This plate carries the gear movement of a dial gauge. Origin: dial centre, plate underside; y points along the gauge's spindle.

- It rests on a ledge in the case, 42 mm inside, in a 52.5 mm recess. Three M2 screws stand at radius 23, at 0, 120 and 240°.
- At assembly it shifts 0.7 mm sideways to bring the gears into mesh.
- Pressed in: 2.5 mm jewels at (-3.50, 10.22) and (10.56, -2.25); a 2.5 mm stud at (14.52, 7.99); a 4.03 mm bush at the centre; 3.03 mm pillar spigots at radius 16, at 60, 180 and 300°.
- Pivots reach 1.2 mm up from the underside and must not stand out on top.
- A 3 mm pin at (0, -17.5) travels 2.8 mm in +y, with at most 0.05 mm of side play.
- Thickness up to 1.8 mm: the dial lies 3.5 mm above the underside, and the screw heads under it are 1.6 mm high.
- 3,000 a year.

Position matters here, not strength, so a flat disc will do. I cut it by laser from 1.5 mm brass sheet, which covers the 1.2 mm pivots. The bearing holes are then drilled and reamed, because a laser edge is too rough for a press fit. The pin's slot is lasered 0.3 mm narrow and then milled to width, +0/-0.03 mm: a laser can be out by 0.05 mm, which is all the side play the pin may have.

The disc is 51 mm in diameter. That leaves 0.75 mm all round in the recess, just enough for the 0.7 mm shift, and a wide seat on the ledge. The screw holes are 2.4 mm, and their play lets the mesh be set before tightening.

Jewels and stud share a 2.48 mm hole size, so one reamer does all three. The bush gets 4 mm and the pillars 3 mm. The pin's slot is 3.05 mm wide and leaves 0.5 mm spare at each end of the travel, so the slot never acts as a stop.

The model, in FreeCAD:

```python
"""Main plate."""

import FreeCAD as App
import Part
from FreeCAD import Vector
import math

FINE_PRESS = 0.02
PLAY = 0.03
STROKE = 2.5
TRAVEL = STROKE + 0.3  # spare travel
SCREW_R = 23
SCREW_ANGLES = (0, 120, 240)
SCREW_HOLE = 2.4
SPOT_Y = 27.5
SPIGOT_L = 7.5
SPINDLE_D = 4
RING_L = 5
MODULE = 0.3
RACK_PINION_TEETH = 12
WHEEL_TEETH = 59
CENTRE_TEETH = 13
PLATE_D = 51
PLATE_T = 1.5
GUIDE_W = 3.05
GUIDE_SPARE = 0.5
PILLAR_R = 16
PILLAR_ANGLES = (60, 180, 300)
PILLAR_SPIGOT = 3
JEWEL_D = 2.5
BEARING_D = 4
WHEEL_HUB_D = 3.6
TAKE_UP_ANGLE = -12
HAIR_T, HAIR_STEP, HAIR_HALVES, HAIR_TAIL, HAIR_ANGLE = 0.1, 0.6, 8, 7.5, -68
STUD_D = 2.5
RING_Y = SPIGOT_L - SPOT_Y
PIN_Y = RING_Y + RING_L / 2
RACK_LINE = SPINDLE_D / 2 - MODULE
CENTRES = MODULE * (WHEEL_TEETH + CENTRE_TEETH) / 2
RACK_X = -RACK_LINE - MODULE * RACK_PINION_TEETH / 2
RACK_Y = math.sqrt(CENTRES**2 - RACK_X**2)
HAIR_R, HOOK_R = (WHEEL_HUB_D + HAIR_T) / 2 + PLAY, (STUD_D + HAIR_T) / 2 + PLAY
JEWEL_HOLE = JEWEL_D - FINE_PRESS  # reamed under size for the bought jewels; the stud takes the same hole


def polar(r, angle):
    return Vector(r * math.cos(math.radians(angle)), r * math.sin(math.radians(angle)), 0)


CENTRE_AT, RACK_AT, TAKE_UP_AT = Vector(0, 0, 0), Vector(RACK_X, RACK_Y, 0), polar(CENTRES, TAKE_UP_ANGLE)
HAIR_PLACE = App.Placement(TAKE_UP_AT, App.Rotation(Vector(0, 0, 1), HAIR_ANGLE))
STUD_AT = HAIR_PLACE.multVec(Vector(-HAIR_R - HAIR_HALVES * HAIR_STEP - HOOK_R, HAIR_TAIL, 0))
PILLARS = [polar(PILLAR_R, a) for a in PILLAR_ANGLES]
SCREWS = [polar(SCREW_R, a) for a in SCREW_ANGLES]
PLATE_BORES = {JEWEL_HOLE: [RACK_AT, TAKE_UP_AT, STUD_AT], BEARING_D: [CENTRE_AT], PILLAR_SPIGOT: PILLARS}
GUIDE_FROM, GUIDE_TO = PIN_Y - GUIDE_SPARE, PIN_Y + TRAVEL + GUIDE_SPARE

r = GUIDE_W / 2
a, b = Vector(-r, GUIDE_FROM, 0), Vector(r, GUIDE_FROM, 0)
c, d = Vector(r, GUIDE_TO, 0), Vector(-r, GUIDE_TO, 0)
guide = Part.Wire([
    Part.Arc(a, Vector(0, GUIDE_FROM - r, 0), b).toShape(),
    Part.LineSegment(b, c).toShape(),
    Part.Arc(c, Vector(0, GUIDE_TO + r, 0), d).toShape(),
    Part.LineSegment(d, a).toShape(),
])

plate = Part.makeCylinder(PLATE_D / 2, PLATE_T)
plate = plate.cut(Part.Face(guide).extrude(Vector(0, 0, PLATE_T)))
for d, places in (*PLATE_BORES.items(), (SCREW_HOLE, SCREWS)):
    for at in places:
        plate = plate.cut(Part.makeCylinder(d / 2, PLATE_T, at))

result = plate
Part.show(result)
```
